A laser scanner of 0.42 kg looks out over a robot's nose from an upright bracket, and this part ties the bracket to the nose's flat top; it must also stand an occasional knock by hand. From the foot of the bracket's rear face, y runs back along the nose. The bracket's stem is 25 mm wide and 5 mm thick, with M3 screws at x = ±7.5 mm, 4 and 11 mm above the nose. Two M4 screws go down through the nose, 4 mm of ABS, at x = 0, y = 19 and 34, into a tapped aluminium plate 6 mm thick that lies under it. The scanner's axis is 80 mm up and its body starts 42 mm above the nose, while its cable passes the nose at y = 49 to 57. Sixty a year, used outdoors.

A plain block is enough, sawn from 25 × 15 mm flat bar of aluminium 6061-T6 and cut 42 mm long. The width matches the bracket's stem. The 15 mm height takes both rows of M3 screws and stays far below the scanner.

The length works against a knock. A push on the scanner tips the block about its rear edge, so the M4 screws hold with levers of 23 and 8 mm. It ends 7 mm before the cable's hole.

The M3 threads are 7 mm deep, and M3 × 10 screws use 5 mm of them after passing the bracket. The M4 holes are plain and run right through, so the screws clamp block and nose together from above. All holes are drilled in a jig, four from the front and two from the top.

CAD program (CadQuery, mm):

```python
"""Lidar foot. Here y = 0 is the bracket's front face, so each y is 5 mm more than in the brief; z = 0 is the nose's top."""

import cadquery as cq

CLEARANCE = {3: 3.4, 4: 4.5, 5: 5.5, 6: 6.6, 8: 9}
PITCH = {3: 0.5, 4: 0.7, 5: 0.8, 6: 1, 8: 1.25, 10: 1.5}
LIDAR_STEM = 25
LIDAR_FOOT = 47
LIDAR_FOOT_SCREWS = (24, 39)
LIDAR_BRACKET_T = 5
LIDAR_FOOT_H = 15
LIDAR_STEM_X = 7.5
LIDAR_STEM_SCREWS = (4, 11)

stem_holes = [(x, z) for x in (-LIDAR_STEM_X, LIDAR_STEM_X) for z in LIDAR_STEM_SCREWS]

foot = (
    cq.Workplane("XY", origin=(0, LIDAR_BRACKET_T, 0))
    .box(LIDAR_STEM, LIDAR_FOOT - LIDAR_BRACKET_T, LIDAR_FOOT_H, centered=(True, False, False))
    # M3 tapped holes: 7 deep thread, tap drill two pitches deeper
    .faces("<Y").workplane(origin=(0, 0, 0))
    .pushPoints(stem_holes).circle((3 - PITCH[3]) / 2).cutBlind(-(7 + 2 * PITCH[3]))
    .pushPoints(stem_holes).circle(3 / 2).cutBlind(-7)
    # M4 clearance holes
    .faces(">Z").workplane(origin=(0, 0, 0))
    .pushPoints([(0, y) for y in LIDAR_FOOT_SCREWS]).hole(CLEARANCE[4])
)

result = foot
```
